A shaft seal in the end head of an air-driven pump must be kept in its room against 0.3 MPa of air, which pushes outward on it with about 90 N. The room is 28 mm across and opens in the flat face of a boss about 52 x 34 mm, with M4 threads 20 mm above and below the centre; through it slides a 19.9 mm shaft, inside a sealing ring whose flat end is 21.7 mm across. A yoke on the shaft comes within 8.5 mm of the boss face, and 2,000 retainers are wanted a year.

A flat plate does this, laser cut from 304 stainless with no tooling, then tumbled and passivated.

Its hole is 21 mm: 0.55 mm clear of the shaft all round, yet lapping the flat end of the sealing ring by 0.35 mm. Two 4.5 mm holes take the M4 screws, and the outline follows the boss.

The plate bends between its screws, 40 mm apart, and is weakest beside the hole, where 34 − 21 = 13 mm of width is left. Taking all 90 N at the middle, 2 mm of thickness gives 900 Nmm/8.7 mm³, about 105 MPa. At 1 mm it would be four times that, beyond the yield of 304.

With a 1.2 mm lock washer and a 3.1 mm screw head, the stack stands 6.3 mm high and clears the yoke by 2.2 mm.

CAD program (build123d, mm):

```python
"""Seal retainer."""

from build123d import *

M4_CLEAR = 4.5
BOSS_W = 34
BOSS_H = 52
SHAFT_D = 20
RETAINER_T, RETAINER_SCREWS = 2, 40
SIDES = (1, -1)
RETAINER_HOLES = [(0, s * RETAINER_SCREWS / 2) for s in SIDES]
CUT = Mode.SUBTRACT
UP = (Align.CENTER, Align.CENTER, Align.MIN)


def rod(d, z0, z1, at=((0, 0),), mode=Mode.ADD, on=Plane.XY):
    """A round boss, or a hole, from z0 to z1 at each place on a plane."""
    with Locations(on), Locations(*[(x, y, min(z0, z1)) for x, y in at]):
        Cylinder(d / 2, abs(z1 - z0), align=UP, mode=mode)


def bore(d, z0, z1, at=((0, 0),), on=Plane.XY):
    rod(d, z0, z1, at, CUT, on)


with BuildPart() as retainer:
    with BuildSketch():
        SlotOverall(BOSS_H, BOSS_W, rotation=90)
    extrude(amount=RETAINER_T)
    bore(SHAFT_D + 1, 0, RETAINER_T)
    bore(M4_CLEAR, 0, RETAINER_T, RETAINER_HOLES)

result = retainer.part
```
